A cable leaves our hub motor through the end of its M14 axle, and that end needs a cover against rain and knocks.

It has to fit in two situations. As delivered, the nut sits at the axle's end: 21 mm across flats, 14 high, with a 29.9 mm flange whose edge is 2.1 thick. The cable comes up from the axle, bends and leaves sideways, its middle 19.5 mm above the nut's seat. On the vehicle, the nut is run down and about 21 mm of bare axle stands above it; the cable then leaves through a notch 7 mm deep in the axle's end. The axle has two flats there, 10 mm apart, and the notch opens through one of them.

The cable measures 6.5 mm, or 9 mm in its sleeve, and ends in a 10 mm plug that isn't removable. Fitted and taken off by hand, outdoors down to -20 °C. 5,000 a year.

The plug is larger than any hole that would seal on the cable, so the cap has to stretch: I mould it in TPE. The side hole is 8.5 mm, which as delivered squeezes the 9 mm sleeve and still gives way to the 10 mm plug. On the vehicle it doesn't seal: the cable is bonded into the axle and its way to the hole is about 10 mm shorter, so the sleeve, which reaches only 4 mm in from the cap's outer face, lies outside the cap, and the bare 6.5 mm cable has 1 mm of play all round. There the cap only sheds rain, and the resin round the cable in the axle's bore has to stop what gets in.

For delivery, a hexagonal socket 21 mm across flats narrows by 0.4 mm toward its top and grips the nut. A flared mouth settles on the nut's flange.

On the vehicle that socket has nothing to hold, so four ribs in the room above it take over. They taper from 7.1 to 6 mm radius and clamp the 14 mm axle as the cap is pushed down. None lies in line with the cable's hole, and at 60° and 120° from the notch all four meet the axle's round sides, not its flats.

Outside it is 29 mm across and 27 high, narrowing to 17.5 at the top, with about 2.2 mm of wall over the cable's bend.

The model, in CadQuery:

```python
"""Axle cap. z = 0 is its mouth, 2.5 mm above the nut's seat as delivered; the cable's hole faces +x.

NUT_Z, CAP_Z and OUTLET_Z count from the wheel's middle plane.
"""

import math
import cadquery as cq

NUT_AF = 21
NUT_H = 14
NUT_Z = 119  # the nut's seat as delivered; on the vehicle, the nut is run down
CAP_D, CAP_TOP_D, CAP_SKIRT, CAP_H, CAP_WALL = 29, 17.5, 13, 27, 2.2
CAP_Z, CAP_GRIP = NUT_Z + 2.5, 0.2
CAP_RIBS, CAP_RIB_T, CAP_RIB_R = (-120, -60, 60, 120), 1.2, (7.1, 6)  # grip the axle's end once the nut is run down
OUTLET_Z = 138.5
OUTLET_D = 8.5


def outline(points):
    """A closed sketch through points; a third number rounds that corner."""
    corners = [p[:2] for p in points]
    sketch = cq.Sketch().polygon(corners + corners[:1])
    for x, y, *corner in points:
        if corner:
            sketch.reset().vertices(cq.selectors.NearestToPointSelector((x, y, 0))).fillet(corner[0])
    return sketch.reset()


def turned(points):
    return cq.Workplane("XZ").placeSketch(outline(points)).revolve(360, (0, 0, 0), (0, 1, 0))


def cap_outside():
    return [(0, 0), (CAP_D / 2, 0), (CAP_D / 2 - 0.3, CAP_SKIRT, 4), (CAP_TOP_D / 2, CAP_H, 1.2), (0, CAP_H)]


def cap_room():
    """The hexagon that grips the nut, and the ribbed room above it for the cable."""
    socket = NUT_Z + NUT_H - CAP_Z
    low, high = CAP_RIB_R
    rib = (
        cq.Workplane("XY", origin=(0, 0, socket))
        .moveTo((CAP_D / 2 + low) / 2, 0)
        .rect(CAP_D / 2 - low, CAP_RIB_T)
        .workplane(offset=CAP_H - CAP_WALL - socket)
        .moveTo((CAP_D / 2 + high) / 2, 0)
        .rect(CAP_D / 2 - high, CAP_RIB_T + 0.3)
        .loft()
    )
    room = (
        cq.Workplane("XY")
        .polygon(6, NUT_AF / math.cos(math.pi / 6))
        .extrude(socket, taper=math.degrees(math.atan(CAP_GRIP / socket)))
        .union(cq.Workplane(obj=cq.Solid.makeCone(CAP_D / 2 - 0.4, NUT_AF / 2 - 0.5, 1.8)))  # sits on the nut's flange
        .union(turned([(0, socket), (NUT_AF / 2 - 0.3, socket), (NUT_AF / 2 - 0.5, CAP_SKIRT + 4), (CAP_TOP_D / 2 - CAP_WALL + 0.7, CAP_H - CAP_WALL, 1), (0, CAP_H - CAP_WALL)]))
    )
    for angle in CAP_RIBS:
        room = room.cut(rib.rotate((0, 0, 0), (0, 0, 1), angle))
    return room


outlet = cq.Workplane("YZ").center(0, OUTLET_Z - CAP_Z).circle(OUTLET_D / 2).extrude(CAP_D)
cap = turned(cap_outside()).cut(cap_room()).cut(outlet)

result = cap
```
